- A narrow wall between a tram's cab and its saloon, beside the way into the cab.
- Datum: car centre line, and heights from the car's zero plane.
- Below is a steel cross member with its top at 425; above, a roof bow with its underside at 2,840.
- Two upright steel posts, 40 x 40, stand behind it on the cab side. They cover 1,020 to 1,060 and 790 to 830 from the centre line, from 480 to 2,760 high.
- The saloon's and the cab's floor panels leave a slot of 6 for it; their top is at 440.
- Staff, seated or standing, should see through it into the saloon.
- Passengers lean on it; the posts stiffen it, but they are welded to it alone, so it passes that load on to cross member and bow.
- One per car, so 60 a year.

The posts behind both edges stiffen the screen, but they stop 55 above the cross member and 80 below the bow, and there the sheet alone carries the load. A flat sheet will still do: even if one end took the whole of a 1 kN push, 1,000 N x 80 mm = 80 N m would stress its section of 270 x 3 (405 mm³) to 198 N/mm², and S235 yields at 235. I make it of 3 mm S235: it can be welded to posts, cross member and bow, and it fits the 6 mm slot between the floor panels.

It is 270 wide, just over the posts, and 2,415 high, from cross member to roof bow. A laser cuts the outline and one opening, 170 x 900. That leaves borders of 50, which cover the 40 mm posts with 10 to spare, so no post shows in the opening. The opening runs from 1,060 to 1,960 above the floor, which takes in the eyes of people sitting and standing. Its corners have a radius of 6. As the laser leaves them, its edges and the screen's upright ones would cut a hand and shed their paint, so they are sanded to a radius of 0.5 on both faces before welding and painting. Foot and top stay square, as they are welded to cross member and bow.

The part in CadQuery (millimetres):

```python
"""Cab screen, drawn lying flat: x runs from the car's centre line, here to the negative side, y is the height in the car, and z the thickness, toward the cab."""

import cadquery as cq

FLOOR_Z = 440
ROOF_Z = 2920

BOW = (60, 80, 6)
PLY_T = 15
DECK_Z = FLOOR_Z - PLY_T
SHEAR_T = 3
SCREEN = (-1060, -790)
EDGE_BREAK = 0.5                # radius on the cut edges that a hand can reach, sanded before welding and painting


def plate(u0, u1, v0, v1, t):
    """A flat rectangular piece on z = 0."""
    return cq.Workplane("XY", origin=(u0, v0, 0)).box(u1 - u0, v1 - v0, t, centered=False)


def make_cab_screen():
    """The edges of its opening and its upright ones are rounded on both faces; foot and top are welded, and stay square."""
    window = plate(SCREEN[0] + 50, SCREEN[1] - 50, 1500, 2400, SHEAR_T).edges("|Z").fillet(2 * SHEAR_T)
    sheet = plate(*SCREEN, DECK_Z, ROOF_Z - BOW[1], SHEAR_T).cut(window)
    return sheet.edges("not(|Z or <Y or >Y)").fillet(EDGE_BREAK)


result = make_cab_screen()
```
